The skater closes a cuff buckle with this lever, which draws in a 10 x 3 mm strap by the 2.5 x 20 mm pin across its head: at least 20 mm a stroke, at most 60 N at the tip for 200 N of strap, and the pin must stay in when slack. It turns 195 degrees on two rivets with 3 mm shanks and 4.3 mm set tails, between lugs 25.2 mm apart, whose straight backs, 4.3 mm from the axis and running inward 8 degrees towards the shut lever's tip, stop it when open; shut, it rests on an arch of 70 mm radius, centred 27.6 mm from the axis towards the tip and 73.5 mm inward, and a spring's ridge, 5.1 mm from the axis and 14 degrees forward of straight inward, must hold it. It bears 500 N of strap and 60 N on the tip, outdoors, within 80 x 40 mm; 100,000 a year.

Hand force fixes the proportions: with the pin's seats 17.5 mm from the axis and the tip at 65.5 mm, closing takes 200 x 17.5 / 65.5 = 53 N, and the seats can move 35 mm.

The strap has to sink below the axis to hold the lever shut, so the body is a fork with an 11.6 mm slot and nothing across it. The pin drops into a 21 mm notch and slides along a track in each arm. Hooks 1.3 mm deep in the track's roof let it in and keep it there.

Die-cast zinc gives these shapes at this volume. Side slides form the tracks, so they open through the flanks, and the thick roots and nose are cored from below. The pivot holes are drilled to 3 mm, with recesses for the rivets' tails.

A cam under each boss reaches 5.8 mm, past the spring's ridge. Two feet land on the arch, and flats on the flanks meet the lugs. Plating keeps out the rain.

CAD program (FreeCAD, mm):

```python
"""Lever."""

import FreeCAD as App
import Part
from FreeCAD import Vector
from math import acos, atan2, cos, degrees, hypot, radians, sin, sqrt, tan

BOSS_R, NOSE_X, WIDTH = 4.9, 65.5, 34.4
ARCH_R, ARCH_RISE, NOSE_FALL = 62, 18, 17  # the top climbs from the bosses and falls to the nose, in degrees
FLANK = [(-8, 14.8), (10, 14.8), (28, 16.1), (40, 17), (46, 17), (56, 12.9), (63, 6.5)]  # x, half width
FLANK_Z, SHOULDER_R, EDGE_R = -5, 3.8, 0.5
DRAFT, SEAT_DRAFT = 2, 1
BELLY, BELLY_R = [(2, -0.6), (32, -2.6), (49.5, -8)], 7  # x, z along the arched underside, and its blends
STOP_AT, STOP_Y, STOP_L, STOP_W = 25, 9.1, 3, 3  # a flat foot under each arm lands on the base's arch
CAM_R, CAM_REACH, CAM_AT, CAM_FLANK = 0.8, 5.8, 6, 65  # the cam under each boss that keeps the lever shut
SLOT_W, ARM_Y = 11.6, 12.2
STEP_X, STEP_Z = 8.4, 3.4  # the step in each flank clears a lug; above STEP_Z it is left flat, as the open stop
THROAT_W, THROAT_X, THROAT_R = 9.8, 56, 4
BOWL_X, BOWL_L, BOWL_W, BOWL_DEEP = 50, 13.6, 22.6, 6
NOTCH_X, NOTCH_L, NOTCH_W, NOTCH_Z, NOTCH_R = 47.6, 6.4, 21, -3.8, 2.8
DISH_X, DISH_L, DISH_W, DISH_PITCH, DISH_STEP, DISH_STEPS = 46, 18.5, 10.2, 1.8, 0.4, 5
TRACK = [(18, 2.9), (34, 0.7), (49, -3.9)]  # x, z along the slot through each arm, from the seat to the notch
PIN_D, PIN_PLAY = 2.5, 0.15  # the steel cross pin of the strap's head, ISO 8734 2.5 x 20
HOOK_AT, HOOK_H, HOOK_L, HOOK_R, HOOK_Y = (1.4, 24.8), 1.3, 7, 0.3, 11  # two teeth in each track's roof
TRACK_W = PIN_D + PIN_PLAY + HOOK_H
LEDGE = [(18, 7.4), (39, 7.4), (47, 5)]  # x, y of the inner edge of each track's floor
POCKET_X, POCKET_Y, POCKET_L, POCKET_W, POCKET_Z = 9.5, 9.1, 10, 2.8, 3.3  # cores out each arm's root
HOLLOW_X, HOLLOW_L, HOLLOW_W, HOLLOW_Z = 60, 4.5, 10, -5.8  # cores out the nose
SHANK_HOLE = 3
CLINCH_Y, CLINCH_ROOM = 6.5, 5.4  # the recess in which a rivet is rolled over
PIVOT_H, BASE_TILT = 8, 14
FLAT_X = 9
CUFF_R = 70
LUG_R = 4.3
LUG_BACK = 6
OPEN = 195  # the steps in the lever's flanks lie against the backs of the lugs
SLOPE = tan(radians(DRAFT))
# where the base lies under the shut lever
SHUT = App.Placement(Vector(), App.Rotation(Vector(0, 1, 0), -BASE_TILT)) * App.Placement(
    Vector(0, 0, -PIVOT_H), App.Rotation()
)


def polar(r, angle, centre=(0, 0)):
    """The point r from centre in a side view, angle degrees from straight up toward the nose."""
    return centre[0] + r * sin(radians(angle)), centre[1] + r * cos(radians(angle))


def both_sides(half):
    """A closed outline from its corners on the side +y."""
    return half[::-1] + [(x, -y) for x, y in half]


def arc_through(points):
    """The centre and the radius of the arc through three points."""
    circle = Part.Circle(*[Vector(x, y, 0) for x, y in points])
    return (circle.Center.x, circle.Center.y), circle.Radius


def arc_middle(start, end, radius):
    """The middle of the short arc that turns left from start to end."""
    dx, dz = end[0] - start[0], end[1] - start[1]
    chord = hypot(dx, dz)
    sag = radius - sqrt(radius**2 - chord**2 / 4)
    return (start[0] + end[0]) / 2 + sag * dz / chord, (start[1] + end[1]) / 2 - sag * dx / chord


def side_wire(y, start, *legs):
    """A closed outline in the side view at y. A leg is [end] for a line and [middle, end] for an arc."""
    edges = []
    at = Vector(start[0], y, start[1])
    for leg in (*legs, [start]):
        points = [Vector(x, y, z) for x, z in leg]
        if len(points) == 2:
            edges.append(Part.Arc(at, *points).toShape())
        elif (points[0] - at).Length > 1e-6:
            edges.append(Part.makeLine(at, points[0]))
        at = points[-1]
    return Part.Wire(edges)


def plan_wire(corners, radii, grow, z):
    """A convex outline at z with round corners, anticlockwise, its sides moved out by grow."""
    points = [Vector(x, y, 0) for x, y in corners]
    lift = Vector(0, 0, z)
    turns = []
    for i, (corner, radius) in enumerate(zip(points, radii)):
        before = corner - points[i - 1]
        after = points[(i + 1) % len(points)] - corner
        a = Vector(before.y, -before.x, 0).normalize()
        b = Vector(after.y, -after.x, 0).normalize()
        miter = (a + b) * (1 / (1 + a.dot(b)))
        if radius:
            centre = corner - miter * radius + lift
            middle = (a + b).normalize()
            turns.append([centre + n * (radius + grow) for n in (a, middle, b)])
        else:
            turns.append([corner + miter * grow + lift])
    edges = []
    for i, turn in enumerate(turns):
        edges.append(Part.makeLine(turns[i - 1][-1], turn[0]))
        if len(turn) == 3:
            edges.append(Part.Arc(*turn).toShape())
    return Part.Wire(edges)


def drafted(corners, radii, height, taper):
    """A prism from z = 0 to height that narrows by taper degrees."""
    grow = -abs(height) * tan(radians(taper))
    return Part.makeLoft(
        [plan_wire(corners, radii, 0, 0), plan_wire(corners, radii, grow, height)], True, True
    )


def rounded(length, width, radius, height, taper):
    """A drafted prism on a rectangle with round corners."""
    x, y = length / 2, width / 2
    return drafted([(-x, -y), (x, -y), (x, y), (-x, y)], [radius] * 4, height, taper)


def ellipse(place, rx, ry):
    """An ellipse on a plane, starting at the end of its long axis."""
    if rx >= ry:
        points = [Vector(rx, 0, 0), Vector(0, ry, 0), Vector()]
    else:
        points = [Vector(0, ry, 0), Vector(-rx, 0, 0), Vector()]
    return Part.Wire([Part.Ellipse(*[place.multVec(p) for p in points]).toShape()])


ARCH = polar(BOSS_R - ARCH_R, -ARCH_RISE)
BROW = polar(ARCH_R, NOSE_FALL, ARCH)
CUFF = (FLAT_X, -CUFF_R)
TRACK_MID, TRACK_R = arc_through(TRACK)


def tilted(x, z, angle):
    """A plane through x, z that falls toward the nose by angle degrees."""
    return App.Placement(Vector(x, 0, z), App.Rotation(Vector(0, 1, 0), angle))


def on_nose(x, deep):
    """A plane parallel to the top of the nose, so deep under it at x."""
    return tilted(x, BROW[1] - (x - BROW[0]) * tan(radians(NOSE_FALL)) - deep, NOSE_FALL)


def on_arch(along):
    """The plane that touches the base's floor so far along its arch."""
    angle = degrees(along / CUFF_R)
    return tilted(*polar(CUFF_R, angle, CUFF), angle)


def under_lever():
    """All that lies under the lever: round the bosses and cams, along the belly, and round the feet that stop on the base."""
    cam = polar(CAM_REACH - CAM_R, 180 - CAM_AT)
    back, front = 180 - CAM_AT + degrees(acos((BOSS_R - CAM_R) / (CAM_REACH - CAM_R))), 180 - CAM_FLANK
    start = polar(BOSS_R + 0.1, 265)
    # the cam's straight flank runs up to the arch of the belly
    tip = polar(CAM_R, front, cam)
    middle, radius = arc_through(BELLY)
    dx, dz = tip[0] - middle[0], tip[1] - middle[1]
    heading = polar(1, front - 90)
    along = dx * heading[0] + dz * heading[1]
    ramp = polar(sqrt(along**2 - dx**2 - dz**2 + radius**2) - along, front - 90, tip)
    end = BELLY[-1]
    boss_end = polar(BOSS_R, back)
    outline = side_wire(
        WIDTH,
        start,
        [arc_middle(start, boss_end, BOSS_R), boss_end],
        [polar(CAM_R, back, cam)],
        [polar(CAM_R, (back + front) / 2, cam), tip],
        [ramp],
        [BELLY[1], end],
        [(100, end[1])],
        [(100, -40)],
        [(-40, -40)],
        [(-40, start[1])],
    )
    under = Part.Face(outline).extrude(Vector(0, -2 * WIDTH, 0))
    blends = [Vector(x, 0, z) for x, z in (ramp, end)]
    under = under.makeFillet(
        BELLY_R, [e for e in under.Edges if any((e.CenterOfMass - p).Length < 0.01 for p in blends)]
    )
    for y in (STOP_Y, -STOP_Y):
        foot = rounded(STOP_L, STOP_W, EDGE_R, 1.5, -5 * DRAFT)
        foot.Placement = SHUT * on_arch(STOP_AT) * App.Placement(Vector(0, y, 0), App.Rotation())
        under = under.cut(foot)
    return under


def flank_cuts():
    """The track for the strap's pin and the step for the lug, in the arm at -y."""
    inner = THROAT_W / 2 - 0.2
    first, last = [degrees(atan2(x - TRACK_MID[0], z - TRACK_MID[1])) for x, z in (TRACK[0], TRACK[-1])]

    def track(width, y):
        """The outline of the track at y."""
        roof, floor = TRACK_R + width / 2, TRACK_R - width / 2
        return side_wire(
            y,
            polar(roof, first, TRACK_MID),
            [polar(roof, (first + last) / 2, TRACK_MID), polar(roof, last, TRACK_MID)],
            [polar(width / 2, last + 90, TRACK[-1]), polar(floor, last, TRACK_MID)],
            [polar(floor, (first + last) / 2, TRACK_MID), polar(floor, first, TRACK_MID)],
            [polar(width / 2, first - 90, TRACK[0]), polar(roof, first, TRACK_MID)],
        )

    outer_w = TRACK_W + 2 * 25 * tan(radians(SEAT_DRAFT))
    cuts = Part.makeLoft([track(TRACK_W, -inner), track(outer_w, -inner - 25)], True, True)
    # the pin rides over each hook toward the pivot: one keeps it in its seat, the other in the track
    for s in HOOK_AT:
        angle = first + degrees(s / TRACK_R)
        x, z = polar(TRACK_R + TRACK_W / 2, angle, TRACK_MID)
        hook = drafted(
            [(0, -HOOK_H), (HOOK_L, 0), (HOOK_L, 1), (0, 1)], [HOOK_R, 0, 0, 0], HOOK_Y - inner, SEAT_DRAFT
        )
        hook.Placement = tilted(x, z, angle) * App.Placement(
            Vector(0, -inner, 0), App.Rotation(Vector(1, 0, 0), 90)
        )
        cuts = cuts.cut(hook)
    lean = OPEN - 180 - BASE_TILT + LUG_BACK
    foot, crest = [(LUG_R / cos(radians(lean)) + z * tan(radians(lean)), z) for z in (STEP_Z, 10)]
    outline = side_wire(
        -ARM_Y, crest, [(-10, 10)], [(-10, -10)], [(STEP_X, -10)], [(STEP_X, -1)], [foot]
    )
    step = Part.Face(outline).extrude(Vector(0, -15, 0))
    return cuts.fuse(step)


def core(x, y, z, length, width, radius):
    """A core that reaches down from z, with a round rim on top."""
    solid = rounded(length, width, radius, -10, -DRAFT).translated(Vector(x, y, z))
    return solid.makeFillet(1, [e for e in solid.Edges if e.BoundBox.ZMin > z - 0.1])


def belly_cuts():
    """The room between the tracks' floors, the recesses for the rivets' tails, and the pockets."""
    outline = both_sides(LEDGE)
    room = drafted(outline, [1] * len(outline), -15, -SEAT_DRAFT).translated(Vector(0, 0, BOSS_R))
    room = room.common(
        Part.makeCylinder(TRACK_R, 2 * WIDTH, Vector(TRACK_MID[0], WIDTH, TRACK_MID[1]), Vector(0, -1, 0))
    )
    r, lean = CLINCH_ROOM / 2, 20 * tan(radians(SEAT_DRAFT))
    arched = side_wire(
        ARM_Y,
        (-r - 10 * SLOPE, -10),
        [polar(r, DRAFT - 90)],
        [(0, r), polar(r, 90 - DRAFT)],
        [(r + 10 * SLOPE, -10)],
    )
    across = Part.makePolygon([
        Vector(-10, -CLINCH_Y - lean, -20),
        Vector(-10, CLINCH_Y + lean, -20),
        Vector(-10, CLINCH_Y - lean, 20),
        Vector(-10, -CLINCH_Y + lean, 20),
        Vector(-10, -CLINCH_Y - lean, -20),
    ])
    recess = (
        Part.Face(arched)
        .extrude(Vector(0, -2 * ARM_Y, 0))
        .common(Part.Face(across).extrude(Vector(20, 0, 0)))
    )
    pocket = core(POCKET_X, POCKET_Y, POCKET_Z, POCKET_L, POCKET_W, 1.2)
    hollow = core(HOLLOW_X, 0, HOLLOW_Z, HOLLOW_L, HOLLOW_W, 2)
    return room.multiFuse([recess, pocket, pocket.mirror(Vector(), Vector(0, 1, 0)), hollow])


def thumb_dish():
    """Curved steps that go down from the nose toward the window."""
    steps = []
    for step in range(DISH_STEPS):
        sections = [
            ellipse(
                on_nose(DISH_X, deep * DISH_STEP),
                (DISH_L - inset * DISH_PITCH) / cos(radians(NOSE_FALL)),
                DISH_W - inset * DISH_PITCH,
            )
            for inset, deep in ((step - 0.25, step - 0.5), (step + 0.5, step + 1))
        ]
        steps.append(Part.makeLoft(sections, True))
    dish = steps[0].multiFuse(steps[1:])
    return dish.common(Part.makeBox(50, 100, 100, Vector(BOWL_X, -50, -50)))


def lever_casting():
    low, high = -12, 10
    rim = [*FLANK, (NOSE_X, 0), *[(x, -y) for x, y in FLANK[::-1]]]
    # plan, drafted toward the window
    sections = []
    for z in (low, high):
        k = 1 - (z - FLANK_Z) * SLOPE / (WIDTH / 2)
        points = [Vector(NOTCH_X + (x - NOTCH_X) * k, y * k, z) for x, y in rim]
        curve = Part.BSplineCurve()
        curve.interpolate(points)
        sections.append(Part.Wire([curve.toShape(), Part.makeLine(points[-1], points[0])]))
    # side view: boss, arch and straight nose; then the round shoulder
    back = polar(BOSS_R, DRAFT - 90)
    heel = polar(15, 180 + DRAFT, back)
    nose = polar(40, 90 + NOSE_FALL, BROW)
    outline = side_wire(
        WIDTH,
        heel,
        [back],
        [polar(BOSS_R, (DRAFT - 90 - ARCH_RISE) / 2), polar(BOSS_R, -ARCH_RISE)],
        [polar(ARCH_R, (NOSE_FALL - ARCH_RISE) / 2, ARCH), BROW],
        [nose],
        [(nose[0], heel[1])],
    )
    side = Part.Face(outline).extrude(Vector(0, -2 * WIDTH, 0))
    lever = Part.makeLoft(sections, True).common(side)
    shoulder = [
        e
        for f in lever.Faces
        if isinstance(f.Surface, Part.BSplineSurface)
        for e in f.Edges
        if e.CenterOfMass.z > low + 1
    ]
    lever = lever.makeFillet(SHOULDER_R, shoulder)

    # slot between the arms
    slot = rounded(70, SLOT_W + 2 * (low - 1) * SLOPE, 2, high - low, -DRAFT).translated(
        Vector(NOTCH_X + NOTCH_L / 2 - 70 / 2, 0, low - 1)
    )

    def on_slot_rim(edge):
        """The slot's edges along the top and down the back, without the upright ones in its corners."""
        box = edge.BoundBox
        return (
            max(box.YMax, -box.YMin) < SLOT_W / 2 + 1
            and box.XMax < NOTCH_X + NOTCH_L
            and box.ZMax > -2
            and (box.ZMin > low + 2 or box.XMax < 0)
        )

    lever = lever.cut(slot)
    lever = lever.makeFillet(EDGE_R, [e for e in lever.Edges if on_slot_rim(e)])

    def on_step_rim(edge):
        """The outer edges of the steps, round the bosses."""
        at = edge.CenterOfMass
        return abs(abs(at.y) - ARM_Y) < 0.01 and at.x < BOSS_R - 1 and at.z > low + 3

    flank = flank_cuts()
    lever = lever.cut(flank).cut(flank.mirror(Vector(), Vector(0, 1, 0)))
    lever = lever.makeFillet(EDGE_R, [e for e in lever.Edges if on_step_rim(e)])
    lever = lever.cut(under_lever())

    # window: throat, bowl, and a notch across it that lets the strap's pin down into the tracks
    throat = rounded(
        20, THROAT_W + 2 * (low - NOTCH_Z) * SLOPE, THROAT_R, high - low, -DRAFT
    ).translated(Vector(THROAT_X + (low - NOTCH_Z) * SLOPE - 20 / 2, 0, low))
    bowl = Part.makeLoft(
        [
            ellipse(on_nose(BOWL_X, -0.2), BOWL_L / 2 / cos(radians(NOSE_FALL)), BOWL_W / 2),
            ellipse(on_nose(BOWL_X, BOWL_DEEP), THROAT_X - BOWL_X, THROAT_W / 2 - 0.3),
        ],
        True,
    )
    notch = rounded(NOTCH_L, NOTCH_W, NOTCH_R, high, -DRAFT).translated(Vector(NOTCH_X, 0, NOTCH_Z))
    return lever.cut(throat).cut(bowl).cut(notch).cut(thumb_dish()).cut(belly_cuts())


lever = lever_casting().cut(
    Part.makeCylinder(SHANK_HOLE / 2, 2 * WIDTH, Vector(0, WIDTH, 0), Vector(0, -1, 0))
)

result = lever
Part.show(result)
```
